We need a soft stop for the outward stroke of an air cylinder with a 10 mm bore. It travels with the piston, lying against its flat 9.6 mm front face round a 3.94 mm rod, and strikes the cover's flat end, which has a 5.4 mm opening round the rod. Each blow is 0.035 J with 55 N of air thrust behind it. Air at 0.5 MPa for the return stroke comes out of that opening and must reach the whole piston while the stop still rests on the cover. No more than 1.5 mm of length is free, temperatures run from -20 to 70 °C, and it must stay in place by itself. The yearly number is 20,000.

A stepped washer of TPU, 1.2 mm thick, fits the short space and is moulded in one shot, parted at its flat back. Its 3.7 mm bore stretches by about 6% onto the rod, so it holds itself against the piston.

The 9 mm disc clears the cylinder bore by 0.5 mm a side. The 8.6 mm pad strikes the cover on 30 mm². I estimate a squeeze of a third at up to 0.3 kN, which is 10 MPa; bumper life is to be tested.

A plain pad could seal round the opening. Air would then act on an 11 mm² ring and start the piston with only 5 N. Three radial slots, 1 mm wide and 0.4 mm deep, carry it outward. A chamfer at the pad's side of the bore eases the edge there.

The part in CadQuery (millimetres):

```python
"""Front bumper. Along z from the pad that meets the front cover."""

import cadquery as cq

EDGE = 0.3
FRONT_BUMPER_D, FRONT_BUMPER_T, FRONT_PAD_D = 9, 1.2, 8.6
FRONT_BUMPER_BORE = 3.7  # drawn free, stretched onto the shank
AIR_SLOTS, AIR_SLOT_W, AIR_SLOT_DEPTH = 3, 1, 0.4  # let air past a bumper at rest

bumper = cq.Workplane("XY").circle(FRONT_PAD_D / 2).extrude(AIR_SLOT_DEPTH)

slot = cq.Workplane("XY").box(
    FRONT_PAD_D / 2, AIR_SLOT_W, AIR_SLOT_DEPTH, centered=(False, True, False)
)
for i in range(AIR_SLOTS):
    bumper = bumper.cut(slot.rotate((0, 0, 0), (0, 0, 1), i * 360 / AIR_SLOTS))

bumper = bumper.union(
    cq.Workplane("XY")
    .workplane(offset=AIR_SLOT_DEPTH)
    .circle(FRONT_BUMPER_D / 2)
    .extrude(FRONT_BUMPER_T - AIR_SLOT_DEPTH)
)

bumper = (
    bumper.faces("<Z")
    .workplane(origin=(0, 0, 0))
    .cskHole(FRONT_BUMPER_BORE, FRONT_BUMPER_BORE + 2 * EDGE, 90)
)

result = bumper
```
